A 3 kg camera head turns about a fixed upright post, with its cables coming up the middle. Heights are from the top of the mounting plate.

- Plate: 6 mm thick, 24 mm bore, four M5 screws from below on a 50 mm square, and a 4 mm dowel 33 mm from the axis.
- Two bearings, 25 mm bore and 7 wide, with lower faces at 11.5 and 31 mm. A spacer stands between their inner rings.
- A lip seal for 28 mm runs from 7.2 to 11.2 mm.
- A gear wheel clamps the rings from above with three M3 screws on a 19.5 mm circle, and two 3 mm dowels hold it. The underside of its web is at 42 mm. Torque peaks at 12 Nm.
- A slip ring, 12.4 mm across, hangs down to 22 mm. Its 11 mm plug must pass, and 80 mm of spare lead needs room.
- Sideways jolt: 88 N at 100 mm. Outdoors, 20 a year.

Seal, bearings and plate bore must share one axis, so the post is turned from 6061 bar. Its threads and dowel holes then follow in a jig.

From below there is a 24 mm spigot, an 82 mm flange 6 mm thick for the M5 threads, a 28 mm seal track, and a 25 mm bearing seat. The step at 11.5 mm is the shoulder on which the wheel clamps both inner rings. The post ends at 41.7 mm, 0.3 below the wheel's web, so the screws clamp the rings and not the post.

The upper bore is 13 mm, which passes slip ring and plug and leaves a 6 mm wall for the M3 threads. Below 22 mm it opens to an 18 mm chamber where the spare lead lies coiled.

The jolt bends the post at its shoulder with about 8 Nm. For a 25 mm tube with an 18 mm bore that is 8,000 / 1,120 = 7 MPa.

The part in build123d (millimetres):

```python
"""Pan post."""

import math
from functools import cache
from build123d import *

BEARING = {6202: (15, 21.4, 35, 11), 6204: (20, 28.6, 47, 14), 6205: (25, 33.6, 52, 15), 6805: (25, 28.8, 37, 7)}
SLIP = 0.02  # play of the bearings' standing inner rings on the post, and of the spigot in the plate's bore
POST_TAP = 12
DOWEL_D = 4
DOWEL_DEPTH = 8


def polar(r, angle, centre=(0, 0)):
    return centre[0] + r * math.cos(math.radians(angle)), centre[1] + r * math.sin(math.radians(angle))


def ring(d, count, start=0):
    return [polar(d / 2, start + 360 * k / count) for k in range(count)]


def grid(xs, ys):
    return [(x, y) for x in xs for y in ys]


def pair(x, middle=0):
    return middle - x, middle + x


HEAD_PLATE_T = 6
POST_BOLTS, POST_FLANGE, POST_BORE, POST_TOP, POST_PCD = grid(pair(25), pair(25)), 6, 13, 41.7, 19.5  # four M5 on a 50 square
PILOT_D = 24
POST_SPIGOT_L = HEAD_PLATE_T
POST_DOWEL = (33, 0)
WHEEL_DOWELS, WHEEL_DOWEL = [polar(POST_PCD / 2, a) for a in (30, 150)], (3, 10)
SLIP_RING_Z = (22, 46)
CHAMBER_D = 18
PAN_BEARINGS = (11.5, 31)
PAN_SEAL = (28, 37)


def outline(points):
    """A face through (x, y) or (x, y, corner radius)."""
    corners = []
    for a, p, b in zip(points[-1:] + points[:-1], points, points[1:] + points[:1]):
        at = Vector(p[:2])
        if len(p) < 3 or not p[2]:
            corners.append([at])
            continue
        u, v = (Vector(a[:2]) - at).normalized(), (Vector(b[:2]) - at).normalized()
        half = math.acos(u.dot(v)) / 2
        leg = p[2] / math.tan(half)
        corners.append([at + u * leg, at + (u + v).normalized() * (p[2] / math.sin(half) - p[2]), at + v * leg])
    edges = [Edge.make_three_point_arc(*c) for c in corners if len(c) > 1]
    edges += [Edge.make_line(c[-1], d[0]) for c, d in zip(corners, corners[1:] + corners[:1]) if (c[-1] - d[0]).length > 1e-6]
    face = Face(Wire(edges))
    return face if face.normal_at().Z > 0 else -face


def chamfered(profile):
    """The corners of a turned profile; (r, z, c) stands for a chamfer of c."""
    points = []
    for a, p, b in zip(profile[-1:] + profile[:-1], profile, profile[1:] + profile[:1]):
        if len(p) < 3:
            points.append(p)
        else:
            points += [tuple(p[k] + (q[k] - p[k]) * p[2] / math.dist(p[:2], q[:2]) for k in (0, 1)) for q in (a, b)]
    return points


def section(profile):
    """The half section of a turned piece, to revolve about z."""
    return Plane.XZ * outline(chamfered(profile))


def holes(points, d, plane=Plane.XY, depth=None):
    """Holes square to a plane: through all, or to a depth under it."""
    with Locations(*[plane.location * Pos(*p) for p in points]):
        if depth:
            Cylinder(d / 2, depth, align=(Align.CENTER, Align.CENTER, Align.MAX), mode=Mode.SUBTRACT)
        else:
            Cylinder(d / 2, 3000, mode=Mode.SUBTRACT)


AXLE_R, IDLER_AXLE_R, SHAFT_R = ((BEARING[n][0] - SLIP) / 2 for n in (6202, 6204, 6205))
PAN_POST = [(POST_BORE / 2, SLIP_RING_Z[0]), (CHAMBER_D / 2, SLIP_RING_Z[0]), (CHAMBER_D / 2, -POST_SPIGOT_L, 0.5),
            ((PILOT_D - SLIP) / 2, -POST_SPIGOT_L, 0.5), ((PILOT_D - SLIP) / 2, 0), (41, 0, 0.5), (41, POST_FLANGE, 1), (PAN_SEAL[0] / 2, POST_FLANGE),
            (PAN_SEAL[0] / 2, PAN_BEARINGS[0], 0.5), (SHAFT_R, PAN_BEARINGS[0]), (SHAFT_R, POST_TOP, 0.8), (POST_BORE / 2, POST_TOP, 0.5)]


@cache
def make_pan_post():
    with BuildPart() as part:
        revolve(section(PAN_POST), Axis.Z)
        holes(POST_BOLTS, 5)
        holes([POST_DOWEL], DOWEL_D)
        holes(ring(POST_PCD, 3), 3, Plane.XY.offset(POST_TOP), POST_TAP)
        holes(WHEEL_DOWELS, WHEEL_DOWEL[0], Plane.XY.offset(POST_TOP), DOWEL_DEPTH)
    return part.part


result = make_pan_post()
```
